When a robot's lifting deck reaches the top of its stroke, a disc under each guide post strikes the lower end of a fixed bronze bush and stops it. The post is 20 mm in diameter and has an M8 thread in its lower end; the screw's head is 13 mm across. The bush's end face runs from 20.1 to 32 mm in diameter, on the same axis. Posts and discs are put together first and then lowered through 33 mm holes in the frame. The drive can push with 5 kN, and one disc may meet its bush before the other. The year's need is 1,000 discs.

The disc has to cover the bush's end and still pass a 33 mm hole, so it is 32 mm across. That puts 5 kN on about 490 mm² of bronze, 10 MPa.

The screw's head holds the disc at 6.5 mm radius, while the bush loads it at about 13 mm. Taken as a strip bent over the edge of the head, 5 mm of plate sees about 190 MPa with the whole load on one disc. At 3 mm it would be 530 MPa, more than S355's yield of 355.

It is laser-cut with a 9 mm hole for the M8 screw. That lets the disc sit 0.5 mm off the post's axis, which is all the room it has in the 33 mm hole, so it is centred, with 6 mm standing out all round the post, before the screw is tightened. Tumbling takes off the burrs, which would otherwise mark the bronze, and zinc keeps off rust.

The part in FreeCAD (millimetres):

```python
"""Stop washer."""

import FreeCAD as App
import Part
from FreeCAD import Vector

CLEAR = {3: 3.4, 4: 4.5, 5: 5.5, 6: 6.6, 8: 9}
PLATE_T = 5
BUSHING = (32, 42, 8)

d = BUSHING[0]
length = PLATE_T
hole = CLEAR[8]

part = Part.makeCylinder(d / 2, length)
part = part.cut(Part.makeCylinder(hole / 2, length + 2, Vector(0, 0, -1)))

result = part
Part.show(result)
```
